The rotor gear turns a toy drone's propeller and also holds it. Datum: rotor axis, heights from the floor in mm.

- Pinion: nylon, 11 teeth, module 0.3, 20°, shifted +0.25, axis 6.63 away, teeth 23.3 to 26.8. Ratio 3:1.
- Shaft: knurled end, 1.35 across, 23.4 to 27.9, pressed in. A bush's flange, 3.6 across, lies below at 23.4. A clip at the shaft's lower end lets shaft and gear rise 0.25, then bears the lift on a second bush.
- Motor can: top at 22.4, reaching within 3.2 of the axis.
- Propeller: hub 5.1 across from 26.0 up; bore 3.21 narrowing to 3.06 at 32.6, then a 45° seat ending at 33.1; a slot 1.4 wide across its underside, up to 27.5.
- Screw: thread-forming, 1.4 × 4, head seat at 34.0.

Peak torque is 2.7 mN m at 13,000 rpm, lift 0.33 N. 800,000 a year.

Acetal runs well against a nylon pinion, and at 800,000 a year a moulded gear is the cheap one.

Three to one means 33 teeth. They are shifted by −0.25 to answer the pinion's +0.25, and are 2 mm wide, from 23.7 to 25.7. The tooth force is 2.7/4.95 = 0.55 N. The rim is hollowed from below to leave a 1.1 mm web.

A 3.2 mm boss rests on the bush's flange at standstill. In flight the lift raises the gear 0.25 mm, until the shaft's clip stops it; the teeth, then at 23.95 to 25.95, still lie within the pinion's. The blind bore is 1.30 mm, 0.05 mm under the knurl, and bottoms at 27.9, which sets the height.

A 3.05 mm spigot rises to 33.0 and ends in a 45° cone. The gear's face stays 0.3 mm below the hub, so the screw clamps on the cone alone and centres the propeller. Two dogs, 1.2 mm wide, enter the slot with 0.1 mm of play a side and take the torque, about 0.7 N each. The screw's pilot hole is 1.1 mm wide and 3.8 mm deep.

The model, in build123d:

```python
"""Gear."""

from functools import cache
from math import acos, cos, degrees, pi, radians, sin, tan
from build123d import *

WALL = 0.9  # from the shells' seam up to the seat of the bush's flange
DRAFT = 1
FINE_DRAFT = 0.6  # the spigot's taper, in degrees a side
SEAM_Z = 22  # the drone's two shells meet here
PLATE_TOP = SEAM_Z + WALL
MODULE = 0.3
GEAR_TEETH = 33
SHIFT = 0.25
BACKLASH = 0.07
PRESSURE_ANGLE = 20
PRESS = 0.05
BUSH_FLANGE_H = 0.5
KNURL_D = 1.35
KNURL_L = 4.5
GEAR_Z = PLATE_TOP + BUSH_FLANGE_H
TEETH_Z, TEETH_H, GEAR_BOSS_D, GEAR_RIM_D, GEAR_WEB = 23.7, 2, 3.2, 7.4, 1.1
SPIGOT_D = 3.05
SPIGOT_TOP = 33
SPIGOT_CONE = 0.3
DOG_W = 1.2
DOG_H = 1.2
GEAR_TOP = TEETH_Z + TEETH_H
HUB_D = 5.1
HUB_Z = GEAR_TOP + 0.3  # clear of the gear's face, so that the screw clamps on the spigot's cone alone
PILOT_D = 1.1
SHORT_SCREW = 4
UP = (Align.CENTER, Align.CENTER, Align.MIN)
DOWN = (Align.CENTER, Align.CENTER, Align.MAX)


def lean(height, angle=DRAFT):
    return height * tan(radians(angle))


def polar(radius, angle):
    return radius * cos(radians(angle)), radius * sin(radians(angle))


def level(z):
    return Plane.XY.offset(z)


def turned(*points):
    """A body of revolution about z, from its (radius, height) outline."""
    with BuildPart() as body:
        with BuildSketch(Plane.XZ):
            Polygon(*points, align=None)
        revolve(axis=Axis.Z)
    return body.part


def teeth(z, count, shift):
    """An involute spur gear's outline, with one tooth on +x."""
    pitch_r = MODULE * count / 2
    alpha = radians(PRESSURE_ANGLE)
    base_r, tip_r, root_r = pitch_r * cos(alpha), pitch_r + MODULE * (1 + shift), pitch_r - MODULE * (1.25 - shift)
    involute = lambda a: tan(a) - a
    thickness = MODULE * (pi / 2 + 2 * shift * tan(alpha)) - BACKLASH / 2
    half = lambda r: degrees(thickness / (2 * pitch_r) + involute(alpha) - involute(acos(min(base_r / r, 1))))
    start_r = max(base_r, root_r)
    flank = [start_r, (start_r + tip_r) / 2, tip_r]
    with BuildSketch(level(z)) as wheel:
        with BuildLine():
            for k in range(count):
                a, step = 360 * k / count, 360 / count
                for side in (-1, 1):
                    ThreePointArc(*[polar(r, a + side * half(r)) for r in flank])
                    if root_r < start_r:
                        Line(polar(root_r, a + side * half(root_r)), polar(start_r, a + side * half(root_r)))
                Line(polar(tip_r, a - half(tip_r)), polar(tip_r, a + half(tip_r)))
                Line(polar(root_r, a + half(root_r)), polar(root_r, a + step - half(root_r)))
        make_face()
    return wheel.sketch


SPIGOT_END_R = SPIGOT_D / 2 - lean(SPIGOT_TOP - SPIGOT_CONE - GEAR_TOP, FINE_DRAFT)


@cache
def make_gear():
    """The rotor's gear: the cone on its spigot centres the propeller under the screw, and two dogs drive the hub."""
    bore_r = (KNURL_D - PRESS) / 2
    with BuildPart() as gear:
        extrude(teeth(TEETH_Z, GEAR_TEETH, -SHIFT), amount=TEETH_H)
        with Locations((0, 0, TEETH_Z)):
            Cylinder(GEAR_RIM_D / 2, TEETH_H - GEAR_WEB, align=UP, mode=Mode.SUBTRACT)
        with Locations((0, 0, GEAR_Z)):
            Cylinder(GEAR_BOSS_D / 2, GEAR_TOP - GEAR_Z, align=UP)
        add(turned((0, GEAR_TOP), (SPIGOT_D / 2, GEAR_TOP), (SPIGOT_END_R, SPIGOT_TOP - SPIGOT_CONE), (SPIGOT_END_R - SPIGOT_CONE, SPIGOT_TOP), (0, SPIGOT_TOP)))
        with Locations((0, 0, GEAR_TOP)):
            Box(HUB_D - 0.2, DOG_W, HUB_Z + DOG_H - GEAR_TOP, align=UP)
        add(turned((0, GEAR_Z), (bore_r + 0.13, GEAR_Z), (bore_r, GEAR_Z + 0.3), (bore_r, GEAR_Z + KNURL_L), (0, GEAR_Z + KNURL_L)), mode=Mode.SUBTRACT)
        with Locations((0, 0, SPIGOT_TOP)):
            Cylinder(PILOT_D / 2, SHORT_SCREW - 0.2, align=DOWN, mode=Mode.SUBTRACT)
    return gear.part


result = make_gear()
```
